Posts and rails of a firewood rack, all 25 mm square tube, meet at right angles, and this piece joins them on the inside of the corner. Measured from that corner, the post has 7 mm holes for M6 bolts at 22 and 118 mm and the rail has them at 20 and 75 mm, each with a 10 mm hexagon head or nut on this piece; a 3 mm thick diagonal brace will land on the piece about 56 mm along the rail and 95 mm along the post. A person leaning on the rack puts 70 N m into the corner, rain reaches it all year, and 240,000 are needed annually.

At 240,000 a year a strip bent to an L in a progressive die is the natural form: pierced, bent and parted in one tool. The strip is 3 mm S235, as wide as the tubes at 25 mm.

The holes are 96 mm apart on the post and 55 mm on the rail, so 70 N m pulls on the bolts with 0.73 and 1.3 kN. Each leg runs 17 mm past its outer hole, which makes them 135 and 92 mm long. That keeps 13.5 mm of metal beyond each hole and carries the bolt's head or nut fully. The ends are rounded at 10 mm, as people reach past them with logs.

The bend has an inside radius of 3 mm, one thickness. The nearest hole edge is 16.5 mm from the corner, well clear of it, so bending doesn't pull the hole out of round. After tumbling, the angle is powder coated together with its brace.

The model, in OpenSCAD:

```openscad
// Bracket angle.

$fn = 96;

TUBE = 25;
BOLT_HOLE = 7;  // clearance for M6
THICK = 3;
POST_LEG = 135;
RAIL_LEG = 92;
LEG_R = 10;
POST_LEG_HOLES = [22, 118];  // from the bracket's corner
RAIL_LEG_HOLES = [20, 75];
width = TUBE;
t = THICK;
end_r = LEG_R;
hole = BOLT_HOLE;
y_leg = RAIL_LEG;
y_holes = RAIL_LEG_HOLES;
z_leg = POST_LEG;
z_holes = POST_LEG_HOLES;
eps = 0.01;

// Rectangle reaching to [y, z], its near corner rounded about the bend's centre
module bend_area(r, y, z) {
    near = 2 * t - r;
    hull() {
        translate([2 * t, 2 * t]) circle(r);
        polygon([[near, z], [y, z], [y, near]]);
    }
}

module angle_profile() {
    difference() {
        bend_area(2 * t, y_leg, z_leg);
        bend_area(t, y_leg + 1, z_leg + 1);
    }
}

// Bolt holes and rounded end corners of one leg, drawn flat with the leg along y
module leg_cuts(leg, holes) {
    for (y = holes)
        translate([0, y]) circle(d = hole);
    for (side = [0, 1])
        mirror([side, 0])
            translate([width / 2 - end_r, leg - end_r])
                difference() {
                    square(end_r + eps);
                    circle(end_r);
                }
}

difference() {
    rotate([90, 0, 90])
        linear_extrude(width, center = true)
            angle_profile();

    // rail leg
    translate([0, 0, -eps])
        linear_extrude(t + 2 * eps)
            leg_cuts(y_leg, y_holes);

    // post leg
    translate([0, t + eps, 0])
        rotate([90, 0, 0])
            linear_extrude(t + 2 * eps)
                leg_cuts(z_leg, z_holes);
}
```
